Please design the small piece that centres a gear's flexible cup on the yaw hub of a robot wrist. The cup's boss is bolted flat against the hub; the bolts carry all the torque, and this piece only locates.

From the hub's contact face, z = 0, plus toward the motor:
- Hub, stainless steel: a plain 24 mm bore from z = -8 to 0. The piece must stay put in it without further parts.
- Cup boss: 24 mm bore, z = 0 to 3, slipped on and off by hand.
- Bolt heads: 7 mm wide on a 32 mm circle, standing on the boss from z = 3.
- Motor shaft: its end is at z = 10.

Dry air, slow turning, four pieces a year.

Two equal bores in line call for a bush with two fits. The 8 mm in the hub is 24.05 mm across, a press fit that needs no screw or glue. The 3 mm in the gear's boss is 23.98 mm, so that the cup slides on with 0.02 mm of play. Turned to that size before pressing, as drawn, it would miss this: the press also draws in the short end that stands out of the hub, by some 0.02 to 0.03 mm, and the play would about double. So that end must be left at 24.2 mm, and turned to 23.98 mm with its chamfer once the bush is in the hub. A short taper over the last 0.5 mm of the hub's bore joins them, and a chamfer leads the cup on.

The bush ends flush with the boss at z = 3. It stays out from between the bolt heads and 7 mm away from the motor shaft.

It is bored 17 mm, which leaves a 3.5 mm wall. The press strains it by 0.05 / 24, or about 150 MPa of hoop stress at 71 GPa, and some 220 MPa at the bore. 7075 stays far below yield there, so the grip lasts. It is a plain turned part.

CAD program (CadQuery, mm):

```python
"""Yaw pilot. Pressed into the yaw hub to centre the flexspline, the gear's flexible cup.

The hub's contact face, z = 0 in the brief, lies here at z = YAW_FACE = 54.5; plus is toward the motor in both.
"""

import cadquery as cq

CLOSE = 0.02
TIGHT = 0.05
LEAD = 0.4
# short strain-wave set, size 25
GEAR_BOSS_T = 3
GEAR_BORE = 24
SHAFT_BORE = 17
YAW_FACE = 54.5

head, pilot = GEAR_BORE + TIGHT, GEAR_BORE - CLOSE
bottom, top = YAW_FACE - 8, YAW_FACE + GEAR_BOSS_T

bush = (
    cq.Workplane("XZ")
    .polyline([
        (SHAFT_BORE / 2, bottom),
        (head / 2, bottom),
        (head / 2, YAW_FACE - 0.5),
        (pilot / 2, YAW_FACE),
        (pilot / 2, top),
        (SHAFT_BORE / 2, top),
    ])
    .close()
    .revolve(360, (0, 0), (0, 1))
)
bush = bush.faces("<Z or >Z").edges().filter(lambda e: e.radius() > SHAFT_BORE / 2 + 1).chamfer(LEAD)
bush = bush.faces("<Z or >Z").edges().filter(lambda e: e.radius() < SHAFT_BORE / 2 + 1).chamfer(0.3)

result = bush
```
